Three equal walls part an upright silencer into four chambers. The exhaust enters the top chamber, sinks through the walls to the lowest, and rises through a central pipe to the open air.

- The silencer's shell has a bore of 446 mm. It is slid over the finished stack of walls.
- The central pipe is 152.4 mm outside and 146.4 mm inside. It passes every wall and carries it.
- The walls stand 330, 760 and 1,180 mm above the silencer's base, each turned 30° from the one below.
- Gas flow is 1.4 m³/s. The whole exhaust may cost the engine 10 kPa, so the walls should add little.
- They are heated and cooled at every run.
- 600 a year.

A baffle should break up sound without throttling the gas. This one has seven ports of 110 mm, together 66,500 mm², four times the central pipe's bore. The gas passes them at 1.4 / 0.0665 = 21 m/s, against 83 m/s in the pipe, so its velocity pressure is only a sixteenth as high.

The ports lie on a circle of 150 mm radius. That leaves at least 16.5 mm of metal to the rim, to the pipe and between ports. Seven ports stand 51° apart, so a turn of 30° puts about 40% of each one over metal of the next wall, and sound finds a narrower straight way down.

The disc is 443 mm across, 1.5 mm clear of the shell all round. A gap of 0.2 mm would be too little. The play in the middle hole can already set the disc 0.2 mm off centre, and a shell rolled from 2 mm sheet is out of round by more than that, so it would jam on the three walls. The disc also has hot gas on both faces, and once it was 75 °C hotter than the shell it would have grown by the whole of such a gap. With 1.5 mm the shell slides over it, and can still move along it as both heat up. The middle hole is 152.8 mm, a close fit for welding to the pipe.

It is laser-cut from 3 mm DC01, all from one flat outline.

The part in CadQuery (millimetres):

```python
"""Silencer baffle."""

import cadquery as cq

SHEET = 2  # wall of the silencer's shell

EXHAUST_D = 152.4
SILENCER_D = 450
SILENCER_T = 3
SILENCER_PORTS = 7
SILENCER_PORT_D = 110
SILENCER_PORT_R = 150
d = SILENCER_D - 2 * SHEET - 3  # 1.5 clear of the shell all round
bore = EXHAUST_D + 0.4

result = (
    cq.Workplane("XY")
    .circle(d / 2)
    .circle(bore / 2)
    .polarArray(SILENCER_PORT_R, 0, 360, SILENCER_PORTS)
    .circle(SILENCER_PORT_D / 2)
    .extrude(SILENCER_T)
)
```
